- Closes one side of a robot's forearm over a belt drive. Each arm needs one on both sides, so 600 a year.
- Datum: wrist axis on the forearm's joint face; "back" is toward the elbow.
- Threads: M4 at 139, 285, 431 and 577 back, 59 above and below the middle; four M3 on radius 72 round the wrist axis, at ±35 and ±105 degrees from straight ahead. There the forearm's rim is only 7.5 wide.
- A 1 mm gasket lies in the joint.
- Under it: Ø62 pulleys at 0 and at 435 back on one side, 235 on the other. Their screw heads stand 18.5 above the joint face, and the rear pulley shifts ±4. Where the other side has its rear pulley, the back of that pulley's motor stands under this cover: Ø44, 8 above the joint face, with the same shift.
- Room: 30 above the joint face, since the arm enters machine doors.
- Coolant jets and knocks.
- Tooling: up to €10,000 in all.

From one side to the other, the rear pulley and the motor's back change places. A raised panel that reaches over the farther place covers both cases, so one pattern makes both covers.

A356 cast in sand takes knocks and keeps a stiff joint face. A moulded plastic cover would need a steel mould beyond the budget.

The wall is 4 mm. Most of the cover stands only 12 mm above the forearm's joint face; the panel over the belt rises to 24, with 42-degree flanks that slide past a door's edge. Its inside lies 1.5 mm above the pulleys' screw heads. At the rear the cover swells a little to run into the forearm's neck, still within the 30 mm; there the wall thickens to 8 mm in the middle, but at the two rear corners of the hollow the neck's rounding leaves less than 2 mm. That is too thin to cast in sand and to take knocks: the hollow in the swell must be made 7 mm narrower on each side, which leaves 4 mm.

Eight M4 hold the long edges. Round the wrist the rim has no width for them, so M3 are used there. The M4 heads are sunk, though the rear two stand out by 0.4 mm at their outer edge; the M3 heads show a little at the rounded rim. The joint face is milled after casting, because the gasket needs it flat, and the holes are drilled from outside.

CAD program (CadQuery, mm):

```python
"""Side cover. The origin lies on the forearm's long axis (axis 4), in its middle plane. The brief's datum, on the wrist axis (axis 5), is at x = 1025, y = -76; back is -x, and the cover rises toward -y."""

import math
import cadquery as cq

FOREARM = 1025  # along axis 4, from axis 3 to the wrist centre
DRAFT = 1.2  # on castings, which all part at right angles to y
STOCK = 3  # on the faces of castings that are machined
GASKET = 1
CLEARANCE = {3: 3.4, 4: 4.5, 5: 5.5, 6: 6.6, 8: 9, 10: 11, 12: 13.5, 16: 17.5}
COUNTERBORE = {3: 6.5, 4: 8, 5: 9.5, 6: 11, 8: 14, 10: 18, 12: 20, 16: 26}


def polar(r, angle, x=0, y=0):
    return x + r * math.cos(math.radians(angle)), y + r * math.sin(math.radians(angle))


def both(v):
    return -v, v


def rectangle(x0, x1, y0, y1, r):
    """Corners (x, y, radius) of a rounded rectangle."""
    return [(x0 + r, y0 + r, r), (x1 - r, y0 + r, r), (x1 - r, y1 - r, r), (x0 + r, y1 - r, r)]


def slot(x0, x1, y, r):
    return [(x0, y, r), (x1, y, r)]


def arcs(corners, inset=0):
    """An outline that runs anticlockwise round circles (x, y, r) like a belt: start, middle and end of each arc."""
    rounds = [(x, y, r - inset) for x, y, r in corners]
    normals = [math.degrees(math.atan2(b[1] - a[1], b[0] - a[0]) + math.asin((a[2] - b[2]) / math.dist(a[:2], b[:2]))) - 90 for a, b in zip(rounds, rounds[1:] + rounds[:1])]
    found = []
    for (x, y, r), first, last in zip(rounds, normals[-1:] + normals, normals):
        turn = (last - first) % 360 - 360 * (r < 0)
        found.append([polar(r, first + turn * f, x, y) for f in (0, 0.5, 1)])
    return found


def drawn(corners, y0, y1, draft=DRAFT, edge=0, inset=0):
    """An outline in x and z, drawn from y0 toward -y to y1 as a pattern is: it narrows on the way. Its far edge may be rounded."""
    bends = arcs(corners, inset)
    outline = cq.Workplane("XZ", origin=(0, y0, 0)).moveTo(*bends[0][0])
    for (_, middle, end), following in zip(bends, bends[1:] + bends[:1]):
        outline = outline.threePointArc(middle, end).lineTo(*following[0])
    body = outline.close().extrude(y0 - y1, taper=draft)
    return body.faces("<Y").edges().fillet(edge) if edge else body


OUTPUT_4_X = 312
ROOT_X = OUTPUT_4_X - 6
FORE_HALF = 70
FORE_SIDE = 88
FORE_EDGE = 11
HEAD_R = 78
NECK = [(ROOT_X - 2 * STOCK, 90, 90, 88), (345, 88, 92, 82), (392, 83, 98, 68), (442, 77, 102, 54), (492, 73.5, 101, 41), (542, 71.5, 95, 27), (591, 70.3, 90, 16), (640, FORE_HALF, FORE_SIDE, FORE_EDGE)]
FORE_PLAN = [(600, -FORE_HALF + 20, 20), (955, -FORE_HALF - 120, -120), (FOREARM, 0, HEAD_R), (955, FORE_HALF + 120, -120), (600, FORE_HALF - 20, 20)]
CROWN, CROWN_Y = slot(495, FOREARM + 6, 0, 51), 100  # the raised panel over the belt
SEAM_Y, COVER_X = 76, 400
CROTCH_X = 891
TRAY = [(432, -33, 20), (945, -113, -60), (FOREARM, 0, 69), (945, 113, -60), (432, 33, 20)]  # the opening under each side cover
COVER_BOLTS = [(x, z) for x in range(448, CROTCH_X, 146) for z in both(59)]
HEAD_BOLTS = [polar(72, a, FOREARM) for a in (*both(35), *both(105))]  # on the narrow rim round axis 5
SUNK = 16  # depth of the counterbore


def neck_section(x, half, side, r):
    """A rounded rectangle across the forearm; top and bottom fall by the draft from the parting."""
    t = math.radians(DRAFT)
    centre = (side - r, half - (side - r) * math.tan(t) - r / math.cos(t))
    a, m, b = (polar(r, angle, *centre) for angle in (90 - DRAFT, 45, 0))
    section = cq.Workplane("YZ", origin=(x, 0, 0)).moveTo(0, half)
    for way in (1, -1):
        section = (
            section.lineTo(way * a[0], way * a[1])
            .threePointArc((way * m[0], way * m[1]), (way * b[0], way * b[1]))
            .lineTo(way * b[0], -way * b[1])
            .threePointArc((way * m[0], -way * m[1]), (way * a[0], -way * a[1]))
            .lineTo(0, -way * half)
        )
    return section.close().val()


# The forearm on the cover's side of the parting, with its neck
neck = cq.Workplane(obj=cq.Solid.makeLoft([neck_section(*row) for row in NECK]))
behind = cq.Workplane("YZ", origin=(NECK[-1][0], 0, 0)).rect(400, 400).extrude(-100)
forearm = drawn(FORE_PLAN, 0, -FORE_SIDE, edge=FORE_EDGE).cut(behind).union(neck)

# All that lies in the cover's place, beyond the gasket; the back end leans by 0.03
room = (
    cq.Workplane("XY", origin=(0, 0, -150))
    .polyline([
        (COVER_X + 0.5 + 0.03 * GASKET, -SEAM_Y - GASKET),
        (COVER_X + 0.5 + 0.03 * 60, -SEAM_Y - 60),
        (2 * FOREARM, -SEAM_Y - 60),
        (2 * FOREARM, -SEAM_Y - GASKET),
    ])
    .close()
    .extrude(300)
)
cover = forearm.intersect(room).union(drawn(CROWN, -FORE_SIDE + 3, -CROWN_Y, 42, 6))

# Room for the belt and the back of a motor
cover = (
    cover.cut(drawn(TRAY, STOCK - SEAM_Y - GASKET, -FORE_SIDE + 4, 5, inset=0.5))
    .cut(drawn(CROWN, -FORE_SIDE + 5, -CROWN_Y + 4, 42, 4, inset=4))
    .cut(drawn(rectangle(418, 500, -46, 46, 14), -FORE_SIDE + 5, -94, 5))
)

# Clearance holes and counterbores
for at, d, grip in ((COVER_BOLTS, 4, 5), (HEAD_BOLTS, 3, 6)):
    cover = (
        cover.copyWorkplane(cq.Workplane("XZ", origin=(0, -SEAM_Y - grip - SUNK, 0)))
        .pushPoints(at)
        .cboreHole(CLEARANCE[d], COUNTERBORE[d], SUNK)
    )

result = cover
```
